- Lets a robot's front castor rise 4.7 mm and drop 2.1 mm, so that the driven wheels keep their grip.
- Datum: robot's centre at floor level; y negative toward the nose.
- Swing pin: 5 mm, across the robot at y −90, z 24, in a bracket 59.5 mm wide inside.
- Castor: plate 42 mm square, top at z 55, M4 screws from below on a 32 mm square round y −184. Its wheel swivels with 12 mm of trail.
- Chassis: z 55 to 58, with an opening 52 mm wide from y −212 to −141.
- Spring: 13.5 mm across at y −131, lower end at z 37.5, 47 N. A 6 mm guide screw runs through it; its head, at z 33.8, limits the drop.
- Rubber buffers: (±16, −128), 15 mm across, tips at z 40.
- Wheel force: 25 N at rest, 100 N at worst. 3,000 a year.

Castor and spring need seats at different heights, so a strip of 2.5 mm sheet steps from one to the other. The front part lies level with the chassis and rises into its opening, with 3 mm free at each side. The rear part is 20 mm lower, which leaves room above it for spring and buffers.

Two ears bent down at the rear take the swing pin in 5.2 mm holes. Over the ears it measures 58 mm, so it swings freely in the bracket.

The worst case is reversing, when the wheel swings forward to y −196, 68 mm ahead of the buffers. There the guide's slot leaves 39 mm of width: 100 x 68 / 41 = 170 MPa, and S235 yields at 235.

The slot is longer than it is wide, because the arm tilts about the guide screw. Four 5.4 mm holes take pressed-in M4 nuts. The steel is zinc-plated.

The part in build123d (millimetres):

```python
"""Castor arm. Swings under the nose with the front castor; the spring bears on its lower step"""

from build123d import *

CHASSIS_Z = 55
CHASSIS_T = 3
CHASSIS_TOP = CHASSIS_Z + CHASSIS_T
SHEET_CORNER = 4
CLINCH_HOLE = {3: 4.2, 4: 5.4, 5: 6.4}
CASTOR_Y = 184
CASTOR_H = CHASSIS_Z
CASTOR_HOLES = 32
SWING_T, SWING_W, SWING_PIVOT, SWING_EAR, SWING_STEP, SWING_SEAT, SWING_END = 2.5, 46, (-90, 24), 20, -147, 35, -208
SWING_OVER = 58
SWING_HOLE = 5.2
EAR_BELOW = 8
GUIDE_Y = -131
GUIDE_SLOT = (8.4, 6.8)
SIDES = (1, -1)


def four(x, y, about=(0, 0)):
    return [(about[0] + i * x, about[1] + j * y) for j in (-1, 1) for i in SIDES]


FRONT_CASTOR_SCREWS, REAR_CASTOR_SCREWS = (four(CASTOR_HOLES / 2, CASTOR_HOLES / 2, (0, y)) for y in (-CASTOR_Y, CASTOR_Y))


def bent_section(points, t):
    """Sheet of thickness t along a middle line, bent to an inside radius of t."""
    with BuildSketch(mode=Mode.PRIVATE) as section:
        with BuildLine():
            FilletPolyline(*points, radius=1.5 * t)
        trace(line_width=t)
    return section.sketch


web, seat, side = CASTOR_H + SWING_T / 2, SWING_SEAT + SWING_T / 2, (SWING_OVER - SWING_T) / 2
back, low = SWING_PIVOT[0] + SWING_EAR / 2, SWING_PIVOT[1] - EAR_BELOW
with BuildPart() as arm:
    extrude(Plane.YZ * bent_section([(back, seat), (SWING_STEP, seat), (SWING_STEP, web), (SWING_END, web)], SWING_T), SWING_W / 2, both=True)
    extrude(Plane.XZ.offset(-SWING_PIVOT[0]) * bent_section([(-side, low), (-side, seat), (side, seat), (side, low)], SWING_T), SWING_EAR / 2, both=True)
    fillet(arm.edges().filter_by(Axis.X).group_by(Axis.Z)[0] + arm.edges().filter_by(Axis.Z).group_by(Axis.Y)[0], SHEET_CORNER)
    with Locations(Location((0, *SWING_PIVOT), (0, 90, 0))):
        Hole(SWING_HOLE / 2)
    with BuildSketch():
        with Locations(*FRONT_CASTOR_SCREWS):
            Circle(CLINCH_HOLE[4] / 2)
        with Locations((0, GUIDE_Y)):
            SlotOverall(*GUIDE_SLOT, rotation=90)
    extrude(amount=CHASSIS_TOP, mode=Mode.SUBTRACT)

result = arm.part
```
